- What it is for: the lower half of a blue ring on the white sides of a rental robot, so that people notice it in a dim room.
- Datum: the point on the floor below the drive axle; y runs rearward, z up.
- The upper half is already drawn. Its ends stand at z 201, from y -110 to -88 and from y 92 to 112. Both halves should read as one ring that is open at the sides.
- The white side is flat only inside these points (y, z): (-118, 142), (-112, 104), (-100, 82), (-76, 71), (-30, 69), (35, 69), (80, 72), (103, 90), (117, 135). Outside them it curves away.
- Chair legs scrape it, and it is wiped daily. The workshop replaces it when it is scratched.
- The left and the right side should use the same part. 6,000 a year.

A colour band on a flat face can be a sticker, which the workshop peels off and renews. I use blue polycarbonate film, 0.4 mm thick with an adhesive back, because it resists scraping better than soft vinyl. A steel-rule die cuts it in one stroke.

The band is a shallow U, 220 mm wide, from z 77 up to 138. Its ends are 21 mm wide and line up with the upper half's to within 3 mm. At the bottom it narrows to 16 mm. Everywhere it keeps at least 5 mm from the edge of the flat, so no part of the film has to bend over a curve, where it would lift.

The outline is symmetrical about y 0. That lets one cut piece, with adhesive on one face only, fit both sides of the robot.

CAD program (FreeCAD, mm):

```python
"""Lower accent."""

import FreeCAD as App
import Part
from FreeCAD import Vector

ACCENT_T = 0.4
ACCENT_LOWER = ([(-110, 138), (-101, 104), (-87, 86), (-63, 78), (0, 77), (63, 78), (87, 86), (101, 104), (110, 138)],
                [(-89, 138), (-81, 112), (-70, 99), (-52, 94), (0, 93), (52, 94), (70, 99), (81, 112), (89, 138)])
rows = [[Vector(-ACCENT_T / 2, y, z) for y, z in row] for row in ACCENT_LOWER]

outer, inner = Part.BSplineCurve(), Part.BSplineCurve()
outer.interpolate(rows[0])
inner.interpolate(rows[1])
profile = Part.Wire([
    outer.toShape(),
    Part.LineSegment(rows[0][-1], rows[1][-1]).toShape(),
    inner.toShape(),
    Part.LineSegment(rows[1][0], rows[0][0]).toShape(),
])

result = Part.Face(profile).extrude(Vector(ACCENT_T, 0, 0))
Part.show(result)
```
